This is the inner body of the plug on a sewer crawler's tether. Zero is the face where it meets the socket's rim, positive toward the tether.

- Socket: 20 mm bore, free for 14 mm. An O-ring of 1.5 mm cord must seal in it.
- Contact insert: 16 mm across and 10 long, its face at -14.
- Key: a 2 mm pin, 16 long, 12 mm off the axis. It must stand 11.5 mm out toward the socket.
- Coupling nut: turns freely and pulls the core into the socket. Inside it is 30.4 mm across, with a collar 2.9 mm thick and a 23.2 mm hole. It goes on from the tether's end, so its M30 × 1.5 thread, 28.4 mm across between the crests, must pass over the core.
- Rear shell: M22 × 1 female, 14.5 long. It stops against the core and traps the nut's collar.
- Tether: 7 mm, in a rubber seal 20 mm long made for a 10 mm bore.

The pull is 780 N from shell to nut. It is wet and dirty. 240 a year.

All the interfaces sit on one axis, so the core is turned from stainless 303 and only the key's hole is drilled off-centre.

The spigot is 19.96 mm across and 14 mm long. Its O-ring groove is centred 3 mm from the rim face, so the ring sits inside the socket's bore before the faces meet. The bore is 16 mm for the insert, then 10 mm for the tether's seal.

A flange 28 mm across and 6 mm thick passes inside the nut and gives its collar something to pull on. Behind it a 23 mm neck, 3.5 mm long, carries the 2.9 mm collar. The shell stops at the neck's end, so the nut keeps about 0.6 mm of play and turns freely.

The key's hole is 4.8 mm deep in the flange and holds the pin by a press fit.

The pull runs through the thread's relief, 19.6 mm outside and 10 inside: 780/223 = 3.5 MPa.

The part in build123d (millimetres):

```python
"""Plug core. The brief's zero, the face on the socket's rim, is at z = 16 here; z runs toward the tether."""

from functools import cache
from build123d import *

Z = Vector(0, 0, 1)
CUT = Mode.SUBTRACT
GROOVE_W = 2
GROOVE_H = 1.15
PLUG_KEY_R = 12
PLUG_SEAL_Z = 13
PLUG_SHOULDER = 16


def at(point, way=Z, x=None):
    """A place whose z points along way."""
    return Location(Plane(Vector(point), x_dir=x, z_dir=way))


def outline(corners):
    """A face through (u, v) corners; a third number rounds the corner, a negative one chamfers it."""
    with BuildSketch() as sketch:
        Polygon(*[c[:2] for c in corners], align=None)
        for u, v, *size in corners:
            if size and size[0]:
                corner = sketch.vertices().sort_by_distance((u, v, 0))[0]
                fillet(corner, size[0]) if size[0] > 0 else chamfer(corner, -size[0])
    return sketch.face()


def turned(*corners, mode=Mode.ADD):
    """Revolves (radius, z) corners about z."""
    return revolve(Plane.XZ * outline(corners), Axis.Z, mode=mode)


def rods(d, points, way, length, mode=Mode.ADD):
    with Locations(*[at(p, way) for p in points]):
        Cylinder(d / 2, length, align=(Align.CENTER, Align.CENTER, Align.MIN), mode=mode)


def holes(d, points, way, depth):
    rods(d, points, way, depth, CUT)


def shaft_groove(d, z):
    """The corners of an O-ring's groove, centred at z, in a shaft of diameter d."""
    return [(d / 2, z - GROOVE_W / 2), (d / 2 - GROOVE_H, z - GROOVE_W / 2), (d / 2 - GROOVE_H, z + GROOVE_W / 2), (d / 2, z + GROOVE_W / 2)]


@cache
def make_plug_core():
    with BuildPart() as core:
        turned(
            (8, 2), (9.98, 2, -0.6), *shaft_groove(19.96, PLUG_SEAL_Z), (9.98, PLUG_SHOULDER), (14, PLUG_SHOULDER), (14, 22), (11.5, 22), (11.5, 25.5), (9.8, 25.5), (9.8, 28), (11, 28), (11, 40, -1),
            (5, 40, -0.6), (5, 12), (8, 12),
        )
        holes(1.98, [(0, PLUG_KEY_R, PLUG_SHOULDER)], Z, 4.8)
    return core.part


result = make_plug_core()
```
